This housing links a palletizing robot's levelling joint to its tool joint. Datum: levelling axis; x outward, y up, z toward the forearm.

- Levelling carrier: face z 2, spigot 168 × 5, twelve M10 on 150, dowel 54 below.
- Its motor: face z −28, pilot 110, four M8 on 130.
- Its zeroing cartridge: M10 from the motor side at x −25, y 94, with a 6 mm way for the pin.
- Tool axis: vertical, x 280. Reducer body 182, flange 222 × 16 with top at y −157, clamped by a ring underneath; eight M8 on 204, 10 mm dowel at x 382.
- Its motor: same flange, y −94, z −109.
- Bearing 90 × 10 from y −119, seal 76 × 7 from y −107, tube 62.
- Forearm lug, 64 wide, radius 152, z 50: meets 30 mm crush blocks at 23° and 197°.
- M8 bracket points on top, (x, z): (233, 101), (245, 78), (309, 62), (318, 81), (178, −40).

Peak 3,300 N m; crash 68 kN. Gear oil inside, hosing outside. 1,000 yearly.

Two joints at right angles, a closed oil room and low weight at the arm's end call for a cored casting. I use A356, sand cast, aged to T6 and milled from four sides.

A 250 mm disc carries the levelling joint, with a 30 mm wall between carrier and motor. A 260 mm drum holds the tool reducer and leaves 18.5 mm round its flange. Its foot ends 0.5 mm above the clamp ring, so the screws squeeze only the reducer's flange.

The neck between them is solid, about 90 × 75 mm. At 3,300 N m it sees 3,300,000 / (75 × 90² / 6) = 33 MPa; a crash, 68 kN at 152 mm, triples that. A rib on the motor side sweeps into the drum.

Cast lugs back both crush blocks. Threads for the reducer screws are 22 mm deep, 2.75 diameters, because they are cut in aluminium. Oil is filled through the top and checked at a plug in the drum's side.

The part in CadQuery (millimetres):

```python
"""Wrist housing."""

import math
import cadquery as cq

WRIST_OUT, FLANGE_DROP = 280, 250
RANGES = {"A1": (-185, 185), "A2": (-140, -5), "A3": (0, 155), "A5": (-125, 45), "A6": (-350, 350)}
DRAFT = 2
LEAD_IN = 1
BEARING_SLIP = 0.02
LEAN = math.tan(math.radians(DRAFT))
PITCH = {3: 0.5, 4: 0.7, 5: 0.8, 6: 1, 8: 1.25, 10: 1.5, 12: 1.75, 16: 2, 24: 3}
TAP_DRILL = {3: 2.5, 4: 3.3, 5: 4.2, 6: 5, 8: 6.8, 10: 8.5, 12: 10.2, 16: 14, 24: 21}
CLEARANCE = {3: 3.4, 4: 4.5, 5: 5.5, 6: 6.6, 8: 9, 10: 11, 12: 13.5, 16: 17.5, 24: 26}
COUNTERBORE = {5: 10, 6: 11, 8: 15, 10: 18, 12: 20, 16: 26}
WASHER = {8: (8.4, 16, 1.6), 10: (10.5, 20, 2), 12: (13, 24, 2.5)}  # ISO 7089, 300 HV, under the screws of reducers, motors and tool that bear on aluminium
WASHER_BORE = {8: 17, 10: 22, 12: 25}
DOWEL_HOLE = 10.2
DOWEL_OUT = 10
DRILL_POINT = 140
PLUG_THREAD, PLUG_PITCH, PLUG_DEPTH, OIL_WAY = 16, 1.5, 14, 8
GAUGE_THREAD = 10
GAUGE_DEPTH = 12
GAUGE_WAY = 6
STUD = 8
BUFFER = (40, 20, 30)
BUFFER_SCREW = 6
BUFFER_THREAD = 14
STOP_OVERRUN = 2
STOCK = 3
FIXTURE_HOLE = 8
CLAMP_BORES = {"Trunk": 28, "Conduit": 48, "Arm": 48, "Forearm": 34, "Branch": 14, "Wrist": 11, "Union": 24}
CLAMP_NECKS = {"Trunk": 19, "Conduit": 14, "Arm": 8, "Forearm": 14, "Branch": 17, "Wrist": 15, "Union": 26}


class SMALL:
    pilot, circle, screw = 110, 130, 8
    shaft, wall, way = 40, 30, 52


PILOT_HEIGHT = 4
PINION_ROOM, END_SCREW_ROOM = 4, (24, 13)  # beyond the shaft's end; the narrow step leaves the land of the case's O-ring whole
SPIGOT = 12
CARRIER_PILOT = 5


class Reducer:
    """Two-stage cycloidal reducer. z = 0 is the carrier's face; the heights follow from the widths of its parts."""

    def __init__(self, rim, rim_t, body, case_screws, case_thread, carrier, race, plate, disc, hold, face, bore,
                 screw, circle, screw_angles, dowel, washer=0):
        self.rim, self.rim_t, self.body = rim, rim_t, body
        self.case_screws, self.case_thread = case_screws, case_thread
        self.carrier, self.race, self.bore = carrier, race, bore
        self.screw, self.circle, self.screw_angles = screw, circle, screw_angles
        self.dowel, self.washer = dowel, washer
        back = plate + 2 * disc + 3
        gears = back + hold + 1
        self.top = gears + face + 3
        self.seat = self.top - SPIGOT


RV5 = Reducer(rim=238, rim_t=16, body=200, case_screws=(16, 8, 220), case_thread=22, carrier=168, race=(188, 14),
              plate=32, disc=14, hold=18, face=10, bore=34,
              screw=10, circle=150, screw_angles=list(range(0, 360, 30)), dowel=(54, 270), washer=WASHER[10][2])
RV6 = Reducer(rim=222, rim_t=16, body=182, case_screws=(8, 8, 204), case_thread=22, carrier=150, race=(170, 12),
              plate=30, disc=11, hold=16, face=8, bore=62,
              screw=8, circle=125, screw_angles=[a for a in range(45, 360, 30) if a != 195], dowel=(62.5, 15))


class SPUR6:
    module, pinion, wheel, face, toward = 1.5, 29, 116, 14, 90
    bearing, collar, seal = (70, 90, 10), (104, 8), (76, 7)


SPRING_ROOM = 2
FOREARM_PARTING = 100
TIP_FACE = 85
A5_STOP_RADIUS, A5_BUFFER_Z, A5_LUG_AT, A5_LUG_HALF = 152, 50, 150, 32  # the lug behind the tip, between the wrist's buffers
WRIST_DISC, WRIST_NEAR, WRIST_ROOM, WRIST_PAD = 250, 55, 212, 218
WRIST_BEAM = [(-95, -60), (-20, -168, 70), (200, -168), (200, -92), (136, -78, 24), (116, -20)]
BEAM_NEAR = 53
BEAM_RIB = (100, 176, -108, -64, 60)  # along its top on the far side, sweeping into the drum: from, to, underside, depth there, radius
DRUM_D, DRUM_TOP, MOTOR_PAD = 260, -94, (136, 178, -166)
DRUM_STEP, CLAMP_SPOT = -80, 22  # behind this step the top stays as cast, under the buffer's lug
WRIST_LUG = [(-62, 0), (24, 0, 4), (24, 18, 20), (-90, 102, 10), (-122, 54)]  # from the buffer's seat
CLAMPING_GAP = 0.5  # between ring and housing, so that the screws load only the reducer's flange
A6_FILL = (78, 0)
A6_LEVEL_Y = -133
WRIST_BRACKET_AT, WRIST_BRACKET_TURN, WRIST_BRACKET = (-85, -172), 62, (36, 8, (80, 106))
WRIST_CLAMP = (-102, 40)
UNION_SCREWS = [(0, -30), (0, -51)]
UNION_TURN = 25
DRUM_HOLES, DRUM_SINK = (4, FIXTURE_HOLE, 238), (16, 10)  # for the milling fixture, whose screw heads lie under the top face
FLANGE_T = 22
XY, XZ, YZ = cq.Plane.named("XY"), cq.Plane.named("XZ"), cq.Plane.named("YZ")
LEVEL = cq.Plane((0, 0, 0), (1, 0, 0), (0, 1, 0))  # Z up, Y away from the forearm
CENTRE = [(0, 0)]


def polar(radius, angle, about=(0, 0)):
    return about[0] + radius * math.cos(math.radians(angle)), about[1] + radius * math.sin(math.radians(angle))


def ring(screws, about=(0, 0), start=0.5):
    """Places of (count, thread, circle); the first stands start pitches from X."""
    count, _, circle = screws
    return [polar(circle / 2, (k + start) * 360 / count, about) for k in range(count)]


def carrier_holes(r, about=(0, 0)):
    return [polar(r.circle / 2, a, about) for a in r.screw_angles]


def carrier_dowel(r, about=(0, 0)):
    return [polar(*r.dowel, about)]


def case_dowel(r, about=(0, 0)):
    return [polar(r.case_screws[2] / 2, 0, about)]


def motor_holes(m, about=(0, 0)):
    return ring((4, m.screw, m.circle), about)


def motor_thread(m):
    return 2 * m.screw + run_out(m.screw)


def gauge_hole(r, angle, about=(0, 0)):
    return polar((r.race[0] + r.body) / 4, angle, about)


def motor_offset(s):
    return polar(s.module * (s.pinion + s.wheel) / 2, s.toward)


def oblong(x0, x1, y0, y1, radius=0):
    return [(x0, y0, radius), (x1, y0, radius), (x1, y1, radius), (x0, y1, radius)]


def rounded(corners):
    """For each corner (x, y, radius) of a closed outline: where its arc starts, its middle and its end."""
    arcs = []
    for before, corner, after in zip([corners[-1], *corners], corners, [*corners[1:], corners[0]]):
        at, radius = cq.Vector(*corner[:2]), sum(corner[2:])
        back, on = (cq.Vector(*before[:2]) - at).normalized(), (cq.Vector(*after[:2]) - at).normalized()
        if not radius:
            arcs.append((at, None, at))
            continue
        half, inward = math.acos(back.dot(on)) / 2, (back + on).normalized()
        centre = at + inward * (radius / math.sin(half))
        arcs.append((at + back * (radius / math.tan(half)), centre - inward * radius, at + on * (radius / math.tan(half))))
    return arcs


def outline(corners, on=XY, z=0):
    """A closed wire of straight sides and rounded corners, at height z over the plane."""
    if sum(a[0] * b[1] - a[1] * b[0] for a, b in zip(corners, [*corners[1:], corners[0]])) < 0:
        corners = corners[::-1]
    arcs = rounded(corners)
    at = arcs[0][0]
    drawn = cq.Workplane(on).workplane(offset=z).moveTo(at.x, at.y)
    for start, middle, end in arcs:
        if (start - at).Length > 1e-6:
            drawn = drawn.lineTo(start.x, start.y)
        if middle is not None:
            drawn = drawn.threePointArc((middle.x, middle.y), (end.x, end.y))
        at = end
    return drawn.close()


def prism(corners, z0, z1, on=XY):
    return outline(corners, on, z0).extrude(z1 - z0)


def inset(corners, by):
    """The outline moved inward."""
    turn = math.copysign(1, sum(a[0] * b[1] - a[1] * b[0] for a, b in zip(corners, [*corners[1:], corners[0]])))
    moved = []
    for before, corner, after in zip([corners[-1], *corners], corners, [*corners[1:], corners[0]]):
        at, radius = cq.Vector(*corner[:2]), sum(corner[2:])
        a, b = (at - cq.Vector(*before[:2])).normalized(), (cq.Vector(*after[:2]) - at).normalized()
        at = at + cq.Vector(-a.y - b.y, a.x + b.x) * (turn * by / (1 + a.dot(b)))
        moved.append((at.x, at.y, radius and max(radius - by * turn * math.copysign(1, a.cross(b).z), 1)))
    return moved


def pad(corners, z0, z1, on=XY):
    """A cast pad or pocket that narrows by the draft from z0 to z1."""
    low, high = outline(corners, on, z0), outline(inset(corners, abs(z1 - z0) * LEAN), on, z1)
    return cq.Workplane(obj=cq.Solid.makeLoft([low.val(), high.val()], True))


def turned(profile, at=CENTRE, on=XY):
    """Revolves the outline (radius, z, corner radius) about each place."""
    solid = outline(profile, XZ).revolve(360, (0, 0, 0), (0, 1, 0)).val()
    return cq.Workplane("XY").newObject([solid.moved(cq.Location(on) * cq.Location((x, y, 0))) for x, y in at])


def disc(d, z0, z1, at=CENTRE, on=XY):
    return turned(oblong(0, d / 2, z0, z1), at, on)


def boss(d, z0, z1, at=CENTRE, on=XY, edge=0):
    """A round cast boss or pocket that narrows by the draft from z0 to z1."""
    return turned([(0, z0), (d / 2, z0), (d / 2 - abs(z1 - z0) * LEAN, z1, edge), (0, z1)], at, on)


def seat(d, mouth, floor, at=CENTRE, on=XY):
    """A bore with a lead-in at its mouth."""
    way = math.copysign(LEAD_IN, floor - mouth)
    return turned([(0, mouth), (d / 2 + LEAD_IN, mouth), (d / 2, mouth + way), (d / 2, floor), (0, floor)], at, on)


def point_of(d):
    return d / 2 / math.tan(math.radians(DRILL_POINT / 2))


def drilled(d, mouth, depth, at=CENTRE, on=XY):
    """A blind hole; depth is signed."""
    return turned([(0, mouth), (d / 2, mouth), (d / 2, mouth + depth), (0, mouth + depth + math.copysign(point_of(d), depth))], at, on)


def tap_drill(thread, pitch=None):
    return round(thread - pitch, 1) if pitch else TAP_DRILL[thread]


def run_out(thread, pitch=None):
    return 2 * (pitch or PITCH[thread])


def tapped(thread, mouth, depth, at=CENTRE, on=XY, pitch=None):
    """A blind thread of that signed depth, with the tap drill's hole beyond it."""
    way, core = math.copysign(1, depth), tap_drill(thread, pitch)
    end = mouth + depth + way * run_out(thread, pitch)
    return turned([(0, mouth), (thread / 2, mouth), (thread / 2, mouth + depth), (core / 2, mouth + depth), (core / 2, end), (0, end + way * point_of(core))], at, on)


def counterbored(thread, mouth, head, end, at=CENTRE, on=XY, washer=False):
    wide, narrow = (WASHER_BORE if washer else COUNTERBORE)[thread] / 2, CLEARANCE[thread] / 2
    return turned([(0, mouth), (wide, mouth), (wide, head), (narrow, head), (narrow, end), (0, end)], at, on)


def stop_plane(angle, about=(0, 0)):
    return cq.Plane((*about, 0), (*polar(1, angle), 0), (0, 0, 1))


def buffer_seat(angle, side, radius, flank, z, parting, about=(0, 0)):
    """The drafted flank of a buffer's lug; Z points out of it."""
    frame, slope = stop_plane(angle, about), math.radians(DRAFT)
    at = frame.toWorldCoords((radius, side * (flank + (z - parting) * math.tan(slope)), z))
    return cq.Plane(at, frame.xDir, frame.yDir * (-side * math.cos(slope)) + cq.Vector(0, 0, math.sin(slope)))


A5_FACE = TIP_FACE - RV5.seat
A6_FACE = FLANGE_T - FLANGE_DROP
DRUM = cq.Plane((WRIST_OUT, 0, 0), LEVEL.xDir, LEVEL.zDir)
WRIST_RING_TOP = A6_FACE + RV6.seat - RV6.rim_t
DRUM_FOOT = WRIST_RING_TOP + CLAMPING_GAP
DRUM_RIDGE = DRUM_TOP + 3 * STOCK
A5_FLANK = A5_LUG_HALF + BUFFER[2] - FOREARM_PARTING * LEAN
A5_STOPS = [(A5_LUG_AT + limit + side * STOP_OVERRUN, side) for limit, side in zip(RANGES["A5"], (-1, 1))]
A5_BUFFERS = [buffer_seat(*stop, A5_STOP_RADIUS, A5_FLANK, A5_BUFFER_Z, 0) for stop in A5_STOPS]
GAUGES = {"A2": 0, "A3": 101, "A5": 105}
A5_GAUGE = gauge_hole(RV5, GAUGES["A5"])


def wheel_foot(r, s):
    """Height of the spur wheel's underside over the carrier's face."""
    return r.top + 1 + s.collar[1]


def upper_bearing(r, s):
    return wheel_foot(r, s) + s.face + 3


def tube_seal(r, s):
    return upper_bearing(r, s) + s.bearing[2] + SPRING_ROOM


def screw_grip(r, m):
    """What is left of the wall under the sunk heads of a carrier's screws."""
    return m.wall - r.screw - r.washer - 1


def carrier_mount(body, r, m, face, about, gauge):
    """The wall between a carrier and its motor."""
    back = face - m.wall
    return (
        body.cut(seat(r.carrier, face + CARRIER_PILOT, face, [about]))
        .cut(seat(m.pilot, back, back + PILOT_HEIGHT + 1, [about]))
        .cut(disc(m.way, back, face, [about]))
        .cut(counterbored(r.screw, back, face - screw_grip(r, m), face, carrier_holes(r, about), washer=r.washer))
        .cut(drilled(DOWEL_HOLE, face, -DOWEL_OUT - 1, carrier_dowel(r, about)))
        .cut(tapped(m.screw, back, motor_thread(m), motor_holes(m, about)))
        .cut(tapped(GAUGE_THREAD, back, GAUGE_DEPTH, [gauge]))
        .cut(disc(GAUGE_WAY, back, face + CARRIER_PILOT, [gauge]))
    )


def gear_housing(body, r, s, m, face, top, on):
    """What lies over a hollow reducer: pilot, seats of bearing and seal, and the motor's seat."""
    foot, seal, motor = face + upper_bearing(r, s), face + tube_seal(r, s), motor_offset(s)
    return (
        body.cut(seat(r.body, face + r.seat, face + r.top + 2, on=on))
        .cut(tapped(r.case_screws[1], face + r.seat, r.case_thread, ring(r.case_screws), on))
        .cut(drilled(DOWEL_HOLE, face + r.seat, DOWEL_OUT + 1, case_dowel(r), on))
        .cut(seat(s.bearing[1] + BEARING_SLIP, foot, seal, on=on))
        .cut(seat(s.seal[0], seal, seal + s.seal[1], on=on))
        .cut(disc(r.bore + 4, foot, top, on=on))
        .cut(seat(m.pilot, top, top - PILOT_HEIGHT - 1, [motor], on))
        .cut(disc(m.way, top, top - m.shaft - PINION_ROOM, [motor], on))
        .cut(disc(END_SCREW_ROOM[0], top, top - m.shaft - END_SCREW_ROOM[1], [motor], on))
        .cut(tapped(m.screw, top, -motor_thread(m), motor_holes(m, motor), on))
    )


def wrist_bracket_holes():
    return [polar(reach, WRIST_BRACKET_TURN, WRIST_BRACKET_AT) for reach in WRIST_BRACKET[2]]


UNION_SEAT = cq.Location((0, 0, 0), (0, 0, 1), UNION_TURN) * cq.Location((0, -CLAMP_NECKS["Union"] - CLAMP_BORES["Union"] / 2, DRUM_TOP))


def union_bracket_holes():
    return [(UNION_SEAT * cq.Location((x, y, 0))).toTuple()[0][:2] for x, y in UNION_SCREWS]


def beam_rib(far):
    """It rises out of the beam's far side."""
    start, end, under, depth, radius = BEAM_RIB
    rib = pad([(start - radius / 2, under), (WRIST_BEAM[3][0], under), *WRIST_BEAM[3:]], 0, depth)
    return rib.cut(prism([(0, -far), (start, -far, radius), (end, 1 - depth), (0, 1 - depth)], DRUM_FOOT, 0, LEVEL))


def wrist_skin():
    back, top = A5_FACE - SMALL.wall, DRUM_TOP + 12
    wide, reach, foot = MOTOR_PAD
    skin = (
        disc(DRUM_D, DRUM_FOOT - 12, top, on=DRUM)
        .union(prism([(-wide / 2 - 6, 0), (wide / 2 + 6, 0), (wide / 2, reach, 18), (-wide / 2, reach, 18)], foot, top, DRUM))
        .cut(prism([(foot - 1, -DRUM_D / 2 - 1), (foot + 14, -reach - 1), (foot - 1, -reach - 1)], 0, 2 * WRIST_OUT, YZ))
        .intersect(prism([(DRUM_FOOT, -200), (DRUM_TOP + STOCK, -200), (DRUM_RIDGE, 0), (DRUM_TOP + STOCK, 200), (DRUM_FOOT, 200)], 0, 2 * WRIST_OUT, YZ))
        .union(turned([(0, back + 4), (WRIST_DISC / 2 - 1, back + 4, 10), (WRIST_DISC / 2, 1), (WRIST_DISC / 2 - 2, WRIST_NEAR, 6), (0, WRIST_NEAR)]))
        .union(pad(WRIST_BEAM, 0, BEAM_NEAR))
        .union(pad(WRIST_BEAM, 0, back + 6))
        .union(beam_rib(back + 6))
    )
    for angle, side in A5_STOPS:
        for end in (A5_BUFFER_Z + BUFFER[1] / 2 + 1, -10):
            skin = skin.union(pad([(A5_STOP_RADIUS + x, side * (A5_FLANK + y), *r) for x, y, *r in WRIST_LUG], 0, end, stop_plane(angle)))
    return (
        skin.union(boss(WRIST_PAD, back + 6, back))
        .cut(boss(RV5.rim + 14, TIP_FACE, WRIST_NEAR - 0.5))
        .cut(boss(WRIST_ROOM + 10, WRIST_NEAR + 1, A5_FACE + CARRIER_PILOT + STOCK, edge=4))
    )


housing = wrist_skin().cut(disc(RV5.body + 10, WRIST_NEAR, A5_FACE + CARRIER_PILOT))
housing = carrier_mount(housing, RV5, SMALL, A5_FACE, (0, 0), A5_GAUGE)
housing = (
    housing.cut(disc(RV6.rim + 1, DRUM_FOOT, A6_FACE + RV6.seat, on=DRUM))
    .cut(disc(RV6.body - 1, DRUM_FOOT, A6_FACE + upper_bearing(RV6, SPUR6), on=DRUM))
)
housing = gear_housing(housing, RV6, SPUR6, SMALL, A6_FACE, DRUM_TOP, DRUM)
housing = (
    housing.cut(disc(PLUG_THREAD, DRUM_TOP, A6_LEVEL_Y, [A6_FILL], DRUM))
    .cut(disc(COUNTERBORE[PLUG_THREAD], DRUM_D / 2, DRUM_D / 2 - 6, [(WRIST_OUT, A6_LEVEL_Y)]))
    .cut(tapped(PLUG_THREAD, DRUM_D / 2 - 6, -PLUG_DEPTH, [(WRIST_OUT, A6_LEVEL_Y)], pitch=PLUG_PITCH))
    .cut(disc(OIL_WAY, DRUM_D / 2, RV6.body / 2 - 5, [(WRIST_OUT, A6_LEVEL_Y)]))
    .cut(prism(oblong(DRUM_STEP, DRUM_D, -DRUM_D, DRUM_D), DRUM_TOP, DRUM_RIDGE + 1, DRUM))
    .cut(disc(CLAMP_SPOT, DRUM_TOP, DRUM_RIDGE, [WRIST_CLAMP], DRUM))
    .cut(tapped(STUD, DRUM_TOP, -14, [*wrist_bracket_holes(), *union_bracket_holes(), WRIST_CLAMP], DRUM))
)
for flank in A5_BUFFERS:
    housing = housing.cut(tapped(BUFFER_SCREW, 0.5, -BUFFER_THREAD - 0.5, on=flank))
wide, narrow, floor = DRUM_SINK[0] / 2, FIXTURE_HOLE / 2, DRUM_TOP - DRUM_SINK[1]
housing = housing.cut(
    turned([(0, DRUM_RIDGE), (wide, DRUM_RIDGE), (wide, floor), (narrow, floor - 0.6 * (wide - narrow)), (narrow, DRUM_FOOT), (0, DRUM_FOOT)], ring(DRUM_HOLES), DRUM)
)

result = housing
```
